Please design the fixed half of the folding arm joint on a 32 kg spraying drone. Datum: the joint face, on the arm's axis, outboard positive.

- Inboard: a 40 mm aluminium tube that ends at -12 mm. The frame's face is at -50 mm.
- Outboard: a swinging socket, 52 mm in diameter, that butts on the joint face.
- Pivot: an 8 mm pin, square to the arm, 35 mm beside its axis, with 46 mm between head and nut. The socket's lug on it is 24 mm wide over its bushes, centred.
- Lock: a hand-turned sleeve with an M52 x 2 internal thread from +19.5 mm outward. To open, it runs back along the same thread on the socket, which is cut slack; it binds if the socket's helix and the root's are 0.25 mm out of step. Opposite the pin, the socket is cut back to 44 mm diameter as far as +34 mm, more than 15 mm off the axis; from there the cut's flanks slope out to the full 52 mm at 5 mm off the axis.
- Leads and a hose need a 34 mm way through.

Rotor thrust bends the open joint with 94 N m. The arm swings 137°. Spray and dust get everywhere. 1,600 a year.

The joint must carry 94 N m without play, yet open by hand. The pin can't do that alone, so the root reaches past the joint face with a tongue that the sleeve can grip.

It starts as a length of 6061-T6 extruded to a keyhole section, which gives barrel and lug together and saves cutting them from solid. Turning makes the bores and the thread; milling frees the tongue and fork. It is then tumbled and anodised.

The tongue is 33 mm long and about 4 mm thick, between a 44.1 mm bore and the 52 mm outside. Past its end chamfer it gives the sleeve 12 mm of thread, six turns. This thread may be 0.1 mm out of step with the socket's, which is 18° of a turn, so both are started at a set angle from the pin and a set distance from the joint face. A 3.2 mm radius eases the corners at the two sides of its root. Inside, where the bore meets the joint face, the corner is drawn sharp: before the part is made it needs a 0.4 mm radius there, and the socket's edge a 0.5 mm chamfer to clear it.

The fork's gap is 24.2 mm, 0.1 mm a side over the bushes, and leaves two cheeks of 10.9 mm on the pin. The inboard bore is 40.1 mm for a bonded tube, with four M4 screws as a second hold.

The part in FreeCAD (millimetres):

```python
"""Hinge root."""

import FreeCAD as App
import Part
from FreeCAD import Vector
import math

TUBE_SEAT = 40.1
HINGE_AT = 318  # centre to the hinge faces
PIN_OFFSET = 35  # arm axis to hinge pin
BLOCK_OUT = 268
STUB_END = 306
BARREL_D, BARREL_WAY, WAY_CHAMFER = 52, 34, 1.5
ROOT_LENGTH = HINGE_AT - BLOCK_OUT
ROOT_SCREWS = (-41, -25)
TONGUE_LENGTH, TONGUE_EDGE, TONGUE_SEAT_D, TONGUE_PLAY, TONGUE_ROOT_R = 33, -16.5, 44, 0.05, 3.2
LUG_R, FORK_HALF, FORK_GAP, FORK_BACK = 8.5, 23, 24.2, 18
LUG_RUN_OUT = 2.4
LUG_BLEND = 3.2
LUG_CHIN = 1.8
PIN_D = 8
SCREW_D = 4
LOCK_THREAD = BARREL_D
LOCK_CHAMFER = 1.5


def turned_x(profile):
    """Solid turned about X from (diameter, x) corners."""
    points = [Vector(x, d / 2, 0) for d, x in profile]
    face = Part.Face(Part.makePolygon(points + points[:1]))
    return face.revolve(Vector(0, 0, 0), Vector(1, 0, 0), 360)


def round_corner(prism, x, y, radius):
    """Rounds the edge along Z at x, y of a prism that is centred on the XY plane."""
    edges = [e for e in prism.Edges if e.CenterOfMass.distanceToPoint(Vector(x, y, 0)) < 0.01]
    return prism.makeFillet(radius, edges)


def lug():
    """The lug round the hinge pin, with a web that runs back along the barrel and a flat chin in front."""
    under = PIN_OFFSET - LUG_R
    back, foot, chin = -FORK_BACK, -FORK_BACK + LUG_RUN_OUT, LUG_CHIN

    def at(x, y):
        return Vector(x, y, -FORK_HALF)

    def touch(x):
        turn = 2 * math.atan2(x, LUG_R)
        return at(LUG_R * math.sin(turn), PIN_OFFSET - LUG_R * math.cos(turn))

    web = Part.makePolygon([
        touch(chin), at(chin, under), at(0, under), at(0, 0),
        at(back, 0), at(back, under), at(foot, under), touch(foot),
    ])
    eye = Part.Arc(touch(foot), at(0, PIN_OFFSET + LUG_R), touch(chin)).toShape()
    prism = Part.Face(Part.Wire([web, eye])).extrude(Vector(0, 0, 2 * FORK_HALF))
    return round_corner(prism, foot, under, LUG_BLEND)


TONGUE_BORE = TONGUE_SEAT_D + 2 * TONGUE_PLAY
TONGUE_TIP = [(LOCK_THREAD, TONGUE_LENGTH - LOCK_CHAMFER), (LOCK_THREAD - 2 * LOCK_CHAMFER, TONGUE_LENGTH)]
ROOT_SEAT_END = STUB_END - HINGE_AT
ROOT_BORE = [
    (TUBE_SEAT + 1, -ROOT_LENGTH),
    (TUBE_SEAT, -ROOT_LENGTH + 0.5),
    (TUBE_SEAT, ROOT_SEAT_END + 0.5),
    (BARREL_WAY, ROOT_SEAT_END + 0.5),
    (BARREL_WAY, -WAY_CHAMFER),
    (BARREL_WAY + 2 * WAY_CHAMFER, 0),
]

root = turned_x([
    (0, -ROOT_LENGTH), (BARREL_D, -ROOT_LENGTH), *TONGUE_TIP,
    (TONGUE_BORE, TONGUE_LENGTH), (TONGUE_BORE, 0), (0, 0),
])
beside_tongue = Part.makeBox(
    2 * TONGUE_LENGTH, BARREL_D - TONGUE_EDGE, 2 * BARREL_D, Vector(0, TONGUE_EDGE, -BARREL_D)
)
beside_tongue = round_corner(beside_tongue, 0, TONGUE_EDGE, TONGUE_ROOT_R)
root = root.cut(beside_tongue)  # leaves the tongue that the lock sleeve catches
root = root.fuse(lug()).removeSplitter()

fork_gap = Part.makeBox(
    4 * FORK_BACK, PIN_OFFSET, FORK_GAP, Vector(-2 * FORK_BACK, BARREL_D / 2 + 0.3, -FORK_GAP / 2)
)
root = root.cut(fork_gap)
root = root.cut(turned_x([(0, -ROOT_LENGTH), *ROOT_BORE, (0, 0)]))
root = root.cut(Part.makeCylinder(PIN_D / 2, 2 * FORK_HALF + 2, Vector(0, PIN_OFFSET, -FORK_HALF - 1)))
for x in ROOT_SCREWS:  # each passes through the top and bottom walls
    root = root.cut(Part.makeCylinder(SCREW_D / 2, BARREL_D + 2, Vector(x, 0, -BARREL_D / 2 - 1)))

result = root.removeSplitter()
Part.show(result)
```
